- Gripping surface on the middle segment of a robot finger.
- Measured from the segment's lower hinge axis (y to the back of the finger, z to the tip), it sits on a flat at y −4.3, between z 9.5 and 20. The segment is 15 wide, and its front surface runs at about y −8.4.
- The flat has an open pocket, 5 wide, from z 10.3 to 17. Two open slots run along its whole length, at x ±3.5 to ±5.6, and from z 18 up it is cut away within x ±5.6.
- The fingertip hinges at y 0, z 26. A lug and a link's eye behind the pad sweep 8.5 mm round that axis, within x ±5.6. The link's shank runs down the slot on the −x side; with the finger bent, its front edge comes to about y −4.2 at z 17.
- Objects press on it with up to 35 N, and mustn't slide.
- Dry indoor use, touched by hands and tools; replaced when worn.
- 1,600 a year.

It has to give, grip and be cheap to replace, so it is silicone, pressed in a two-part mould and bonded to the flat. At 1,600 a year from one simple mould, the tool is soon paid for.

The outer face continues the finger's rounded section, which makes the pad about 4 mm thick. Spread over the full 15 × 9.5 mm, 35 N is only 0.25 MPa. The pocket, the slots, the cut above them and the pad's own hollow, which with its chamfer starts at z 16, leave about 52 mm² of the flat to carry it, at nearly 0.7 MPa. The rubber bears that and bridges the gaps, though it bulges a little into them.

Four grooves run across the face and round its sides, 0.7 mm wide and 0.4 mm deep at 1.8 mm pitch. Their edges help to keep an object from sliding along the finger.

The fingertip's lug would rub on a plain block. A round hollow of 10 mm radius about the tip's hinge therefore takes away the pad's upper rear edge over the middle 11.2 mm, and leaves about 1.5 mm to the lug and the link's eye.

With the finger bent, the link's shank would pass only 0.1 mm from a sharp lower edge of the hollow, and rubber pressed into the slot would rub on it: a 1 mm chamfer on that edge leaves 0.5 mm. The pad ends at z 19, 1 mm short of the top of its place. At z 20 the hollow would leave a lip of only 0.45 mm, and break through the face at x ±5.1 to ±5.6, where it would soon tear; at z 19 the lip is 0.6 to 1.3 mm from front to back.

The part in build123d (millimetres):

```python
"""Middle pad."""

import cmath
import math
from build123d import *

RIB_PITCH, GROOVE_W, GROOVE_DEPTH = 1.8, 0.7, 0.4
TONGUE_HALF = 3.5
SLOT_W = 2.1
MIDDLE_L = 26
MIDDLE = [(-9, 7.5, -8, 10.6, 4, 5), (2, 7.5, -8.2, 9.7, 4, 5), (31, 7.5, -8.6, 5.5, 4, 5)]
MIDDLE_PAD = (-4.3, 9.5, 19)  # seat, from, to; any higher, the lip before the hollow gets too thin
LUG_ROOM = (MIDDLE_L, TONGUE_HALF, 10)
LINK_ROOM = [(-4, 15.5), (-5.8, 18.5), (-4, 18.5)]  # takes 1 mm off the hollow's lower edge, which the link's shank passes


def turn(point, angle):
    """A point of a sketch, turned about the sketch's origin."""
    p = complex(*point) * cmath.rect(1, math.radians(angle))
    return (p.real, p.imag)


def outline(*corners):
    """A polygon; a third number rounds that corner."""
    points = [c[:2] for c in corners]
    if sum(a[0] * b[1] - a[1] * b[0] for a, b in zip(points, points[1:] + points[:1])) < 0:
        points.reverse()
    with BuildSketch() as sketch:
        Polygon(*points, align=None)
        for u, v, radius in (c for c in corners if len(c) == 3):
            fillet(sketch.vertices().sort_by_distance((u, v, 0))[0], radius)
    return sketch.sketch


def disc(u, v, radius):
    with BuildSketch() as sketch:
        with Locations((u, v)):
            Circle(radius)
    return sketch.sketch


def boss(axis, sketch, start, end, mode=Mode.ADD):
    """Extrudes a sketch between two coordinates. Sketches are drawn in (y, z) for X, (x, z) for Y and (x, y) for Z."""
    start, end = sorted((start, end))
    plane = {"X": Plane.YZ.offset(start), "Y": Plane.XZ.offset(-start), "Z": Plane.XY.offset(start)}[axis]
    along = {"X": Axis.X, "Y": Axis.Y, "Z": Axis.Z}[axis]
    return extrude(plane * sketch, amount=end - start, dir=along.direction, mode=mode)


def trim(axis, sketch, start=-200, end=200):
    boss(axis, sketch, start, end, Mode.INTERSECT)


def even_rows(rows, count):
    """Rows at even steps, on curves that pass through the given ones and never overshoot them."""
    steps = [math.hypot(b[0] - a[0], max(abs(v - u) for u, v in zip(a[1:5], b[1:5]))) for a, b in zip(rows, rows[1:])]
    rates = [[(v - u) / h for u, v in zip(a, b)] for a, b, h in zip(rows, rows[1:], steps)]
    slopes = [rates[0], *([2 * p * q / (p + q) if p * q > 0 else 0 for p, q in zip(a, b)] for a, b in zip(rates, rates[1:])), rates[-1]]
    for i in range(count):
        s, k = i * sum(steps) / (count - 1), 0
        while k < len(steps) - 1 and s > steps[k]:
            s, k = s - steps[k], k + 1
        t, h = s / steps[k], steps[k]
        weights = ((1 + 2 * t) * (1 - t) ** 2, t * t * (3 - 2 * t), t * (1 - t) ** 2 * h, t * t * (t - 1) * h)
        yield [sum(w * v for w, v in zip(weights, values)) for values in zip(rows[k], rows[k + 1], slopes[k], slopes[k + 1])]


def section(z, x0, x1, y0, y1, front_left, front_right, back):
    """An outline across z; a fullness of 2 is an ellipse and 6 nearly square."""
    points, count = [], 32
    for k in range(count):
        u, v = turn((0, 1), 45 + 360 * k / count)
        n = back if v > 0 else front_left if u < 0 else front_right
        r = (abs(u) ** n + abs(v) ** n) ** (-1 / n)
        points.append(Vector((x0 + x1 + (x1 - x0) * r * u) / 2, (y0 + y1 + (y1 - y0) * r * v) / 2, z))
    return Wire([Edge.make_spline(points, periodic=True, parameters=list(range(count + 1)))])


def lofted(rows, insets, count):
    """A smooth solid through the rows, each drawn in by its inset."""
    drawn = []
    for k, (row, inset) in enumerate(zip(rows, insets)):
        a, b = rows[max(k - 1, 0)], rows[min(k + 1, len(rows) - 1)]
        lean = [0 if row[i] in (a[i], b[i]) else min(abs(b[i] - a[i]) / (b[0] - a[0]), 1) for i in range(1, 5)]
        drawn.append((row[0], *(v + way * inset * math.hypot(1, s) for v, s, way in zip(row[1:5], lean, (1, -1, 1, -1))), *row[5:]))
    return Solid.make_loft([section(*row) for row in even_rows(drawn, count)])


def full_rows(rows):
    return [(z, -half, half, y0, y1, pad, pad, back) for z, half, y0, y1, pad, back in rows]


def limb_body(rows, inset=0):
    return lofted(full_rows(rows), [inset] * len(rows), 2 * len(rows))


def rib_heights(start, end):
    return [start + k * RIB_PITCH for k in range(int((end - start) / RIB_PITCH) + 1)]


def ribbed_limb(rows, zone, start, end):
    """The part of a limb's body that lies in a zone of its side view, grooved across."""
    fine = list(even_rows(full_rows(rows), 600))
    floors = [min(fine, key=lambda row: abs(row[0] - z))[1:] for z in rib_heights(start, end)]
    grooves = []
    for z, (x0, x1, y0, y1, *fullness) in zip(rib_heights(start - GROOVE_W / 2, end), floors):
        floor = section(z, x0 + GROOVE_DEPTH, x1 - GROOVE_DEPTH, y0 + GROOVE_DEPTH, y1 - GROOVE_DEPTH, *fullness).edge().trim(0.04, 0.71)
        around = Wire.make_polygon([floor @ 1, (20, y1, z), (20, -25, z), (-20, -25, z), (-20, y1, z), floor @ 0], close=False)
        grooves.append(Solid.extrude(Face(Wire([floor, *around.edges()])), (0, 0, GROOVE_W)))
    with BuildPart() as pad:
        add(limb_body(rows))
        trim("X", zone)
        add(grooves, mode=Mode.SUBTRACT)
    return pad.part


def block_pad(rows, seat, start, end, *corner):
    return ribbed_limb(rows, outline((-20, start), (seat, start, *corner), (seat, end), (-20, end)), start + 1.5, end - 1)


def lug_room(length, tongue, reach):
    """Where a tip's lug and its link swing."""
    with BuildPart() as room:
        boss("X", disc(0, length, reach), -tongue - SLOT_W, tongue + SLOT_W)
    return room.part


rows = MIDDLE
pad_sizes = MIDDLE_PAD
room = LUG_ROOM

with BuildPart() as pad:
    add(block_pad(rows, *pad_sizes))
    add(lug_room(*room), mode=Mode.SUBTRACT)
    boss("X", outline(*LINK_ROOM), -TONGUE_HALF - SLOT_W, TONGUE_HALF + SLOT_W, Mode.SUBTRACT)

result = pad.part
```
